This lever turns a breaker's 25 mm main shaft when a cam lifts it, and then gives a latch its hold against 75 N m. Measured across and up from the shaft's axis, the cam's axis is at -36, -60 with a 32 mm hub beside the 12 mm thick cam; a track roller, 30 mm in diameter, 15 wide and bored 10, must sit in the cam's plane, 42 mm from the shaft, at -9.4, -40.9 when open. The latch pivots at 52, 34, and its roller, 16 mm in diameter and 10 wide, runs 12 mm to the right of the cam's plane: it rides 54 mm from the shaft's axis, must drop to 43 mm after 48 degrees of lift, and must be pushed out by the load once its tail is freed; 600 a year.

Fork, hub and latch sector have to keep their angles to one another, so they are one piece. Investment casting forms the fork, which would cost much milling from bar.

The fork's gap is 16 mm, half a millimetre more on each side than the track roller. Its cheeks are 8 mm thick and carry the roller's pin at both ends, under 75 N m/42 mm, or about 1.8 kN. They end in a radius of 11 mm and pass the cam's hub by nearly 6 mm.

The right cheek goes on as a sector of 46 mm radius, on which the latch roller rides. An 11 mm step then lets it drop in. The step's face stands upright when closed and pushes level with 75 N m/43 mm = 1.7 kN. That line passes 9 mm above the latch's pivot, so the load itself throws the latch out.

The hub runs on past the sector to make room for an 8 mm cross pin. 16MnCr5 is case-hardened for the rolling contact; track and bore are machined together.

The part in OpenSCAD (millimetres):

```openscad
// Main lever. A fork along +x for the cam follower; one cheek goes on as the sector, with a step into which the latch drops.

$fn = 96;

function polar(r, angle, at = [0, 0]) = at + r * [cos(angle), sin(angle)];

function heading(a, b) = atan2(b[1] - a[1], b[0] - a[0]);

// Where two circles cross, to the left of the line from a to b.
function meet(a, ra, b, rb) =
    let (d = norm(b - a))
    polar(ra, heading(a, b) + acos((ra^2 + d^2 - rb^2) / (2 * ra * d)), a);

CUTTER_R = 4.5;  // in the inside corners of a lever's outline
ROOT_R = 1;      // at the foot of a cast or hardened hub
MAIN = [0, 182];
MAIN_D = 25;
MAIN_HUB = 35;
LATCHED = 48;
CRANK_THROAT = 8;
FOLLOWER_ARM = 42;
FOLLOWER_AT = 257;
MAIN_LEVER_PIN = 24;
MAIN_LEVER_W = 32;
MAIN_LEVER_GAP = 16;
ROLLER_D = 16;
LATCH = [52, 216];
LATCH_ARM = 53;
SECTOR_R = 46;
LATCH_DROP = 11;
LATCH_HOLDING = meet(MAIN, SECTOR_R + ROLLER_D / 2 - LATCH_DROP, LATCH, LATCH_ARM);
FAR = 600;

// the latch roller's track, as it stands when closed
SECTOR_TURN = -LATCHED - FOLLOWER_AT;
SECTOR_FROM = 75;
SECTOR_TO = 150;

half = MAIN_LEVER_W / 2;
gap = MAIN_LEVER_GAP / 2;
face = LATCH_HOLDING[0] - MAIN[0] - ROLLER_D / 2;  // upright when closed, so that the load presses the latch out

// Two circles and their common tangents.
module arm(to, r_root, r_end) {
    hull() {
        circle(r_root);
        translate(to) circle(r_end);
    }
}

// An arc about the origin, closed through the points given, or through the origin.
module fan(r, first, last, back = [[0, 0]]) {
    steps = 32;
    polygon(concat([for (i = [0:steps]) polar(r, first + (last - first) * i / steps)], back));
}

// Rounds the inside corners with the cutter's radius.
module blended(r) {
    offset(r = -r) offset(delta = r) children();
}

module fork() {
    arm([FOLLOWER_ARM, 0], MAIN_HUB / 2, 11);
}

module cheek() {
    blended(CUTTER_R) {
        fork();
        rotate(SECTOR_TURN) {
            fan(SECTOR_R, acos(face / SECTOR_R), SECTOR_TO,
                [polar(SECTOR_R - 2, SECTOR_TO), [-14, -6], [face, 0]]);
            fan(SECTOR_R - LATCH_DROP, SECTOR_FROM, 120);
        }
    }
}

// A faced hub about z, blended into the cheek at its foot as far as that reaches.
module cast_hub(d, foot, end) {
    r = d / 2;
    way = sign(end - foot);
    into = foot - way;
    intersection() {
        rotate_extrude()
            polygon(concat(
                [[0, end], [r, end]],
                [for (a = [0:7.5:90])
                    [r + ROOT_R * (1 - cos(a)), foot + way * ROOT_R * (1 - sin(a))]],
                [[r + 2 * ROOT_R, foot], [r + 2 * ROOT_R, into], [0, into]]));
        translate([0, 0, min(foot, end) - 2])
            linear_extrude(abs(end - foot) + 4) cheek();
    }
}

// The room between two cast cheeks, about z = 0 and from its rounded throat along +x.
module fork_room(throat, gap) {
    rotate([90, 0, 0])
        linear_extrude(FAR, center = true)
            hull() {
                for (side = [-1, 1])
                    translate([throat + ROOT_R, side * (gap / 2 - ROOT_R)]) circle(ROOT_R);
                translate([throat + ROOT_R, -gap / 2]) square([FAR, gap]);
            }
}

module hole(d, at = [0, 0]) {
    translate(at) cylinder(d = d, h = FAR, center = true);
}

module main_lever_casting() {
    difference() {
        union() {
            translate([0, 0, -half]) linear_extrude(half + gap) fork();
            translate([0, 0, gap]) linear_extrude(half - gap) cheek();
            cast_hub(MAIN_HUB, gap, 0);
            cast_hub(MAIN_HUB, half, MAIN_LEVER_PIN + 8);
        }
        fork_room(CRANK_THROAT, MAIN_LEVER_GAP);
        hole(MAIN_D);
    }
}

difference() {
    main_lever_casting();
    hole(10, [FOLLOWER_ARM, 0]);
    translate([0, 0, MAIN_LEVER_PIN]) rotate([0, 90, 0]) hole(8);
}
```
